This cover keeps dust (IP50) off a gas flow controller's electronics at 0 to 50 °C, bears a 100 N sideways push 44 mm up, and shows a 38 x 18 mm label; 1,500 are needed a year. Measured up from the flat block below and back from the flange of a central, upright 9-pin plug, the plug's centre is at 23.5 mm, its shell is 17.6 x 9.2 mm, 5.9 mm long, its jack posts are 25 mm apart, and two M2.5 threads, 5.6 mm apart, face forward 5 mm up and 0.7 mm ahead, in a block whose top is 7.5 mm up. Behind stand electronics 21 mm wide, 42 mm high, with a 1.6 mm board, 7 mm right of centre, whose top corner 63 mm back is loose; at 84.3 mm a valve pad has a foot slot 20 x 3 mm, 2.8 mm deep, cut by an 8 mm way for coil wires.

A thin shell with openings, ribs and hooks, wanted 1,500 times a year, suits injection moulding in ABS; a slide forms the plug end's openings. The sides are 1.6 mm thick. Roof and ends are 2.4 mm, because the flutes and label recess take 0.7 mm.

The push tips the cover with 100 N × 44 mm = 4.4 N m. Two toes reach 2.5 mm under the valve pad, so that end can lift only 0.15 mm. Two screws and the jack posts hold the other. Sliding the cover back over the plug also hooks the toes.

The plug end leans 1°, so a recess outside and a land inside make an upright 1.7 mm panel, which the posts clamp to the flange. The land reaches 0.7 mm over the block that holds the screws' threads. From 7.5 mm up, level with the block's top, it would leave the cover no clearance there as it slides home, so it starts 8 mm up, which leaves 0.5 mm and still backs the whole flange. The recess starts level with it, because below the land it would thin the wall to 1 mm right across; as it is 4 mm wider than the land, it does so at the foot of a 2 mm strip on each side. Two roof ribs, 1.9 mm apart, steady the board near its loose corner. A hollow tongue leads the coil wires into the pad's wire way, with 0.2 mm clear each side.

The part in build123d (millimetres):

```python
"""Housing.

The origin lies on the block below, mid-width, 3.2 mm ahead of the plug's flange; x runs back and z up.
BODY_L + PAD_X - HOUSING_X puts the valve pad's face at x = 87.5.
"""

from math import radians, tan
from build123d import *

UP = (Align.CENTER, Align.CENTER, Align.MIN)
DOWN = (Align.CENTER, Align.CENTER, Align.MAX)
ONWARD = (Align.MIN, Align.CENTER, Align.MIN)
DRAFT = 0.6
M3_CLEAR = 3.2
SIDE = 35
BODY_L = 117.5
AXIS = SIDE / 2
SMALL_CLEAR = 2.7
HOUSING_X, HOUSING_L, HOUSING_W, HOUSING_H = 45.5, 87, 25, 45
PLUG_END_LEAN, VALVE_END_LEAN, HOUSING_BEVEL = 1, 10, 2
FLUTE_W, FLUTE_PITCH, FLUTE_DEPTH, FLUTE_FLANK = 2.9, 5.3, 0.7, 55
PLAIN_X, PLAIN_L = 7, 14
LABEL_X, LABEL_L, LABEL_W = 45, 38, 18
WALL, RIBBED_WALL, SLOT_RIB_X = 1.6, 2.4, 56
DUCT_W = 8
TONGUE_L = 3
TONGUE_WALL = 1.4
TONGUE_LEAN = 5  # the mould's halves shut on each other in the tongue's open end
TONGUE_END = Plane(Pos(HOUSING_L + TONGUE_L, 0, 0) * Rot(0, 90 - TONGUE_LEAN, 0))
UNDERCUT_D, UNDERCUT_RUN, UNDERCUT_DEPTH, UNDERCUT_H = 12, 10, 2.8, 3
TOE_PLAY = 0.15  # the toes hook under the pad and fill its slot
HOUSING_SCREW_PITCH, HOUSING_SCREW_Z = 5.6, 5  # under the plug
PLUG_Z, PLUG_SEAT, PLUG_LAND, PANEL_T = 23.5, 3.2, 12, 1.7
RECESS, WINDOW = (16, 31), (10, 18.6)  # recess and land start 0.5 above the screws' block
PLUG_W = 12.5
POST_PITCH = 25
BOARD_T = 1.6
BOARD_Y = -PLUG_W / 2 - BOARD_T
PAD_X = 15.5
PAD_TOP = 42


def end_face(x, way, z=AXIS):
    return Plane((x, 0, z), x_dir=(0, 1, 0), z_dir=(way, 0, 0))


def housing_form(ends, sides, tongue):
    """The drafted shape with its tongue, set in by these walls; the outermost one is fluted."""
    top, front = HOUSING_H - ends, HOUSING_L - ends
    with BuildPart() as part:
        with BuildSketch():
            Rectangle(3 * HOUSING_L, HOUSING_W - 2 * sides)
        extrude(amount=HOUSING_H, taper=DRAFT)
        with BuildSketch(Plane.XZ):
            Polygon((ends, 0), (front, 0), (front - top * tan(radians(VALVE_END_LEAN)), top),
                    (ends + top * tan(radians(PLUG_END_LEAN)), top), align=None)
        extrude(amount=HOUSING_W, both=True, mode=Mode.INTERSECT)
        chamfer(part.edges().group_by(Axis.Z)[-1].sort_by(Axis.X)[-1], HOUSING_BEVEL)
        fillet(part.edges().filter_by(Axis.Y).sort_by(Axis.Z)[2:], 0.8)
        fillet([e for e in part.edges() if e.center().Z > 1 and abs(e.center().Y) > 1], 0.5)
        if not ends:
            add(housing_flutes(), mode=Mode.SUBTRACT)
        with BuildSketch(Plane((HOUSING_L + TONGUE_L + tongue, 0, 0))):
            Rectangle(3 * TONGUE_L, DUCT_W - 0.4 - 2 * tongue, align=(Align.MAX, Align.CENTER))
        extrude(amount=PAD_TOP - SIDE - tongue, taper=2 * DRAFT)
    return part.part


def housing_flutes():
    """Four flutes run up both ends and along the top, broken by a plain field and the label's recess."""
    with BuildPart() as part:
        for start in (Rot(0, PLUG_END_LEAN, 0) * Rot(0, 0, -90), Pos(0, 0, HOUSING_H) * Rot(0, 90, 0) * Rot(0, 0, -90),
                      Pos(HOUSING_L, 0, 0) * Rot(0, -VALVE_END_LEAN, 0) * Rot(0, 0, 90)):
            with BuildSketch(start), GridLocations(FLUTE_PITCH, 0, 4, 1):
                Trapezoid(FLUTE_W, FLUTE_DEPTH, FLUTE_FLANK, align=(Align.CENTER, Align.MIN))
            extrude(amount=HOUSING_L, both=True)
        with Locations((PLAIN_X, 0, 0)):
            Box(PLAIN_L, HOUSING_W, HOUSING_H, align=ONWARD, mode=Mode.SUBTRACT)
        Box(PLAIN_X, HOUSING_W, PLUG_Z - RECESS[1] / 2, align=UP, mode=Mode.SUBTRACT)  # plain under the screws
        with Locations((LABEL_X, 0, HOUSING_H)):
            Box(LABEL_L + 1, LABEL_W + 1, FLUTE_DEPTH, align=DOWN)
    return part.part


with BuildPart() as part:
    add(housing_form(0, 0, 0))
    with BuildSketch(Plane((BODY_L + PAD_X + UNDERCUT_DEPTH - UNDERCUT_D / 2 - HOUSING_X, 0, 0))):
        SlotCenterToCenter(UNDERCUT_RUN, UNDERCUT_D - 4 * TOE_PLAY, rotation=90)
    extrude(amount=UNDERCUT_H - TOE_PLAY, taper=1)
    add(housing_form(RIBBED_WALL, WALL, TONGUE_WALL), mode=Mode.SUBTRACT)
    split(bisect_by=TONGUE_END, keep=Keep.BOTTOM)
    with BuildSketch(Plane((SLOT_RIB_X, BOARD_Y + BOARD_T / 2, HOUSING_H - RIBBED_WALL))):  # slot for the board
        with GridLocations(0, BOARD_T + 1.3, 1, 2):
            Rectangle(10, 1)
    extrude(amount=-3, taper=1)
    with Locations((PLUG_SEAT - PANEL_T, 0, PLUG_Z - RECESS[1] / 2)):  # flat seat for the plug's flange
        Box(PANEL_T, PLUG_LAND, HOUSING_H - WALL - PLUG_Z + RECESS[1] / 2, align=ONWARD)
    with BuildSketch(end_face(PLUG_SEAT - PANEL_T, -1, PLUG_Z)):
        RectangleRounded(*RECESS, 1)
    extrude(amount=PLUG_SEAT, mode=Mode.SUBTRACT)
    with BuildSketch(end_face(0, 1, PLUG_Z)):
        RectangleRounded(*WINDOW, 2)
        with GridLocations(0, POST_PITCH, 1, 2):
            Circle(M3_CLEAR / 2)
    extrude(amount=PLUG_SEAT, mode=Mode.SUBTRACT)
    with Locations(end_face(0, -1, HOUSING_SCREW_Z)), GridLocations(HOUSING_SCREW_PITCH, 0, 2, 1):
        Hole(SMALL_CLEAR / 2, PLUG_SEAT)

result = part.part
```
